The driver of our dumper climbs to the cab in muddy boots, so the ladder needs treads that don't clog or turn slippery.

Each tread sits between two upright side plates, 240 mm apart and 150 mm deep from front to back. Both treads are the same, and their height in the ladder is already settled. Allow for a heavy person stepping down hard: 2 kN at mid-span. Stones will hit them from below.

There are two on each machine, which makes 80 a year.

Mud has to fall through and the sole has to find edges, so the tread is a flat plate with eight holes of 30 mm, in two rows of four. The laser cuts them with the outline, so they cost no further operation.

Holes alone don't give enough grip. Their edges lie flush, and the other 84% of the top would be smooth painted steel, with an unbroken strip of 35 mm at the front, which turns slippery under a muddy boot. So the tread has three weld beads on top, 3 mm high and 200 mm long, parallel to the front edge and ending 20 mm short of each side plate: one 15 mm in from the front edge, one 15 mm in from the rear edge and one midway between the rows of holes. Mud between the beads still leaves through the holes. The beads do cost an operation: 0.6 m of weld on each tread, laid before it goes into the ladder.

The plate fills the space between the side plates, 240 × 150 mm, and is welded to both. Under 2 kN in the middle the moment is 2 × 0.24 / 4 = 0.12 kNm, with no help counted from the welds. Across a pair of holes, 90 mm of plate is left. At 8 mm thick that is 0.96 cm³ and at most 125 MPa, which S355 carries without a folded edge.

A flat plate also has no hollow underneath for stones to lodge in. It is painted with the ladder.

The part in build123d (millimetres):

```python
"""Step."""

from build123d import *

def grid(xs, ys):
    return [(x, y) for x in xs for y in ys]


STEP_T = 8
STEP_W = 240
STEP_L = 150
BEAD_D, BEAD_H = 8, 3  # weld beads for grip: round, and so high over the plate
BEAD_EDGE, BEAD_END = 15, 20  # from the front and rear edges, and from the side plates


def corners(x0, x1, y0, y1):
    return [(x0, y0), (x1, y0), (x1, y1), (x0, y1)]


def outline(points):
    """A face through corners (x, y), or (x, y, radius) where the corner is rounded."""
    area = sum(a[0] * b[1] - a[1] * b[0] for a, b in zip(points, [*points[1:], points[0]]))
    with BuildSketch() as sketch:
        Polygon(*(p[:2] for p in points[::1 if area > 0 else -1]), align=None)
        for x, y, radius in (p for p in points if len(p) == 3):
            fillet(sketch.vertices().sort_by_distance((x, y, 0))[0], radius)
    return sketch.sketch


def opening(window):
    return window if isinstance(window, Sketch) else outline(window)


def plate(points, t, *holes, windows=()):
    """A flat piece on XY. holes: (diameter, centres); windows: further outlines, or sketches."""
    with BuildPart() as part:
        with BuildSketch():
            add(outline(points))
            for window in windows:
                add(opening(window), mode=Mode.SUBTRACT)
            for d, centres in holes:
                with Locations(*centres):
                    Circle(d / 2, mode=Mode.SUBTRACT)
        extrude(amount=t)
    return part.part


width = STEP_W
rows = 4

with BuildPart() as part:
    add(plate(corners(0, STEP_L, 0, width), STEP_T, (30, grid((STEP_L * k / 3 for k in (1, 2)), [width * k / (rows + 1) for k in range(1, rows + 1)]))))
    for x in (BEAD_EDGE, STEP_L / 2, STEP_L - BEAD_EDGE):
        add(Solid.make_cylinder(BEAD_D / 2, width - 2 * BEAD_END, Plane((x, BEAD_END, STEP_T + BEAD_H - BEAD_D / 2), z_dir=(0, 1, 0))))

result = part.part
```
